Needed: 3,000 a year of the piece that joins a prosthetic foot's spring leaf to the alignment pyramid above it.

Measure from the middle of the pyramid's seat. The shin's axis leans 4.5 degrees forward there; the leaf stands upright.
- Pyramid: a steel flange 34.4 mm across, with an M20 x 1 stud 9 mm long. Two 3 mm spring pins, 13.2 mm to either side, reach 4.5 mm into the seat and stop it turning. They go in through holes in the flange, after the stud has been tightened with 110 N m, which makes 34 kN.
- Leaf: 40 mm wide, its front face 9.5 mm behind the datum, its top edge 13.6 mm below it. That edge has a 2.5 mm chamfer in front.
- Two M8 bolts come through the leaf from behind, 22 and 43 mm below the datum, and reach 11 mm past its front face.
- Load from the ground: 1,600 N upward, 135 mm ahead, then about 40 mm behind, at every step; 2,670 N in a stumble.
- Sweat and damp clothing. Weight counts.

Push-off puts 1,600 N x 135 mm = 216 N m through this block, and every gram hangs at the end of the leg. That points to 7075-T6. It is turned from 43 mm round with its thread; then the leaf's seat and the nose are milled at the 4.5 degree lean. Bare 7075 would pit in sweat beside the steel pyramid and bolts, so the block is anodised black. That costs some fatigue strength, so the blocks for the fatigue test are anodised too.

The seat starts 13 mm below the top, just clear of the leaf's edge. The section there is 28.5 mm deep and on average 37 wide, but the drilled hole of the M20 thread, 19 mm across, ends only 2.2 mm from the seat's corner and has to be taken out of it. That leaves a modulus of about 3,500 mm³, so 216 N m make some 62 MPa before the notch. The corner of the seat gets a 3 mm radius, which the leaf's chamfer clears. With a factor of 2.5 for the notch I estimate about 155 MPa at that root at push-off, and 45 the other way at the heel. That is still close to the fatigue limit of 7075-T6, some 160 MPa either way, so it needs a fatigue test. It is also why the nose's upper corner stands 19 mm ahead of the datum. At 14 mm the block would be about 7 g lighter, but the modulus would be only 2,600 mm³ and the root would see about 210 MPa, and 60 the other way, which would use up that limit.

The M20 x 1 thread is 10 mm deep for the 9 mm stud, and the M8 threads 13 mm. The pins' holes are drilled last, through the flange of the tightened pyramid: nobody can tell beforehand at what angle its thread will stop. The lower M8 hole ends only 1.9 mm short of the nose, and the 2 mm point of an ordinary drill would come through, so its floor is cut with a flat-bottomed drill. Two 12 mm holes, drilled up from below beside the bolts, save about 16 g near the middle of the thickness, where bending is least. They end 30 mm under the top, well away from the root.

CAD program (build123d, mm):

```python
"""Ankle block.

The origin is the middle of the pyramid's seat, x points backward and z up the shin's axis, so the upright leaf leans 4.5 degrees backward here.
"""

import math
from build123d import *

KNEE_HEIGHT = 515
LEAN = 4.5  # of the shin, forward
TOE_OUT = 12
ANKLE_DROP = 361  # from the knee's axis down the shin to the pyramid's seat
LEAD_IN = 0.4
STUD = 20
STUD_PITCH = 1
LOCK_PIN = (1.8, 3, 8)
LOCK_PIN_AT = 13.2
LOCK_PIN_HOLE, LOCK_PIN_DEPTH = LOCK_PIN[1] - 0.05, 5
BLOCK_D, BLOCK_CHAMFER, BLOCK_FLANGE, BLOCK_LENGTH, BLOCK_THREAD = 43, 2, 13, 56, 10
BLOCK_FILLET = 3
BLOCK_HOLLOWS = (12, 1, 12.5, -30)  # drilled up from below on each side of the bolts, where the block bends least: size, place, from the middle, floor
BLOCK_NOSE = [(-24, -5), (-19, -13, 7), (-7.5, -42, 7), (-10, -50, 5), (-6.5, -59)]  # its front, from the pyramid's seat; the second corner gives the root of the leaf's seat its depth
LEAF_X = 9.5
ANKLE_BOLTS = (133, 112)
BOLT_THREAD = (8, 1.25, 13)  # the lower hole's floor is cut flat: only 1.9 mm are left to the nose
KNEE = Pos(0, 0, KNEE_HEIGHT)
SHIN = KNEE * Rot(0, -LEAN, 0)
LEVEL = Rot(0, LEAN, 0)  # the knee's level frame, seen from the shin
ANKLE = SHIN * Pos(0, 0, -ANKLE_DROP) * Rot(0, 0, TOE_OUT)
ANKLE_HEIGHT = ANKLE.position.Z
SIDES = (-1, 1)


def outline(points, plane=Plane.XZ):
    """A closed sketch through the points; a third number is the radius of the arc that leads to its point, positive if it turns left."""
    with BuildSketch(plane) as sketch:
        with BuildLine():
            for a, b in zip(points, [*points[1:], points[0]]):
                if len(b) > 2:
                    RadiusArc(a[:2], b[:2], -b[2])
                elif math.dist(a[:2], b) > 1e-6:
                    Line(a[:2], b)
        make_face()
    return sketch.sketch


def rounded(corners, plane=Plane.XY):
    """A closed sketch through the corners; a third number is the corner's radius."""
    with BuildSketch(plane) as sketch:
        Polygon(*[c[:2] for c in corners], align=None)
        for x, y, r in (c for c in corners if len(c) > 2):
            fillet(sketch.vertices().sort_by_distance((x, y, 0))[0], r)
    return sketch.sketch


def turned(outside, inside=None):
    """Half the section of a turned piece, from its outside and its bore, each (radius, z) from the bottom up."""
    inside = inside or [(0, outside[0][1]), (0, outside[-1][1])]
    back = [(*p[:2], -q[2]) if len(q) > 2 else p[:2] for p, q in zip(inside[::-1], [(), *inside[:0:-1]])]
    return outline([*outside, *back])


def bore(at, way, d, depth, mode=Mode.SUBTRACT):
    add(Solid.make_cylinder(d / 2, depth, Plane(at, z_dir=way)), mode=mode)


def tapped(at, way, d, pitch, depth):
    """A blind thread, drilled two pitches deeper."""
    bore(at, way, d, depth)
    bore(at, way, round(d - pitch, 2), depth + 2 * pitch)


def mouth(at, way, d):
    """The lead-in of a bore."""
    add(Solid.make_cone(d / 2 + LEAD_IN, d / 2 - LEAD_IN, 2 * LEAD_IN, Plane(at, z_dir=way)), mode=Mode.SUBTRACT)


def lock_pin_holes(top, depth=LOCK_PIN_DEPTH):
    """Drilled only once the pyramid is tight, through the holes in its flange."""
    for side in SIDES:
        bore((0, side * LOCK_PIN_AT, top), (0, 0, -1), LOCK_PIN_HOLE, depth)


ON_BLOCK = LEVEL * Pos(0, 0, -ANKLE_HEIGHT)  # the foot's frame, seen from the ankle block
BLOCK_OUT = [(BLOCK_D / 2, -BLOCK_LENGTH), (BLOCK_D / 2, -BLOCK_CHAMFER), (BLOCK_D / 2 - BLOCK_CHAMFER, 0)]


def block_nose():
    """What is cut from the front of the ankle block."""
    return rounded([*BLOCK_NOSE, (-35, BLOCK_NOSE[-1][1]), (-35, BLOCK_NOSE[0][1])], Plane(LEVEL * Plane.XZ.location))


with BuildPart() as block:
    revolve(turned(BLOCK_OUT), Axis.Z)
    tapped((0, 0, 0), (0, 0, -1), STUD, STUD_PITCH, BLOCK_THREAD)
    mouth((0, 0, 0), (0, 0, -1), STUD)
    lock_pin_holes(0)
    extrude(block_nose(), BLOCK_D, both=True, mode=Mode.SUBTRACT)
    seat = Plane(LEVEL * Pos(LEAF_X, 0, -BLOCK_FLANGE) * Plane.XZ.location)
    extrude(rounded([(0, 0, BLOCK_FILLET), (0, -BLOCK_LENGTH), (BLOCK_D, -BLOCK_LENGTH), (BLOCK_D, 0)], seat), BLOCK_D, both=True, mode=Mode.SUBTRACT)
    for z in ANKLE_BOLTS:
        at = Plane(ON_BLOCK * Pos(LEAF_X, 0, z))
        tapped(at.origin, -at.x_dir, *BOLT_THREAD)
    d, x, y, floor = BLOCK_HOLLOWS
    for at in (Plane(LEVEL * Pos(x, side * y, floor)) for side in SIDES):
        bore(at.origin, -at.z_dir, d, BLOCK_LENGTH)

result = block.part
```
